The light tower of our drop-measuring instrument needs its front wall, the one that faces the camera. Heights are from the bench, y from the optical axis, which lies at 269 mm.

The wall stands on the base at 62 mm and ends under a cap at 307 mm. It lies against the edges of two side arms, whose outer faces are at y = ±95. They have M3 threads at y = ±90.5, at heights of 82, 184.5 and 287 mm. There is 6 mm between these edges and the tower's front.

A blue diffuser, 60 mm across and 3 mm thick, is bonded in from behind; a lamp with a soft seal presses on it and needs a flush face. The light must be at least 40 mm across. When the camera looks 2° down, its view meets the wall 17 mm below the axis.

Mains wiring is inside, so the wall opens only with a tool, and an M4 earth stud is welded to its back at y = 55, height 225 mm. 200 a year.

With the view 17 mm below the axis, a 40 mm window would leave 3 mm of light underneath. I made it 50 mm, which leaves 8 mm.

The panel is 190 x 245 x 6 mm and fills the recess in front of the arms. Half of its thickness goes to the diffuser: a seat 60.4 mm across and 3 mm deep, cut from behind. The diffuser ends flush for the lamp's seal, and a lip 3 mm thick and 5.2 mm wide keeps it from falling out at the front.

Aluminium 6061-T6 suits the welded stud and the earth connection. A laser-cut blank is milled on its edges, window and seat. It is anodised after welding, with the stud masked, since the anodised layer would insulate it.

Six countersunk M3 screws hold it from outside, so it comes off with a key alone and gives access to the wiring. Their heads keep 1.1 mm of land to the panel's sides.

CAD program (OpenSCAD, mm):

```openscad
// Front panel. z = 0 is its lower edge, 62 above the bench; x = 0 is its front, toward the camera.

$fn = 96;

AXIS_Z = 269;  // optical axis
BASE_W = 190;
PLATE_T = 11;
FOOT_H = 40;
BASE_Z = FOOT_H + PLATE_T;
DECK_Z = BASE_Z + PLATE_T;
EDGE_IN = 4.5;  // from the side arms' outer faces to the screws: their countersinks keep 1.1 from the panel's sides
EDGE_Y = BASE_W / 2 - EDGE_IN;
LOOSE = 0.4;
TOWER_Z = 307;
TOWER_PANEL_T = 6;
TOWER_EDGE_Z = [82, 184.5, 287];
WINDOW_D = 50;
DIFFUSER_D = 60;
DIFFUSER_T = 3;
CLEAR_M3 = 3.4;
SUNK_HEAD = 2.24;  // ISO 10642, times the thread
LEFT = [0, -90, 0];
RIGHT = [0, 90, 0];
eps = 0.01;

// A hole down from z = 0.
module drill(d, depth) {
    translate([0, 0, -depth])
        cylinder(d = d, h = depth + eps);
}

// A clearance hole with a 90 degree countersink, down from z = 0.
module countersink(m, clear, depth) {
    sink = (SUNK_HEAD - 1) * m / 2;
    drill(clear, depth);
    translate([0, 0, -sink])
        cylinder(r1 = m / 2, r2 = SUNK_HEAD * m / 2 + eps, h = sink + eps);
}

difference() {
    translate([0, -BASE_W / 2, 0])
        cube([TOWER_PANEL_T, BASE_W, TOWER_Z - DECK_Z]);

    for (j = [-1, 1], z = TOWER_EDGE_Z)
        translate([0, j * EDGE_Y, z - DECK_Z])
            rotate(LEFT)
                countersink(3, CLEAR_M3, TOWER_PANEL_T + eps);

    // window, with the diffuser's seat
    translate([TOWER_PANEL_T, 0, AXIS_Z - DECK_Z])
        rotate(RIGHT) {
            drill(WINDOW_D, TOWER_PANEL_T + eps);
            drill(DIFFUSER_D + LOOSE, DIFFUSER_T);
        }
}
```
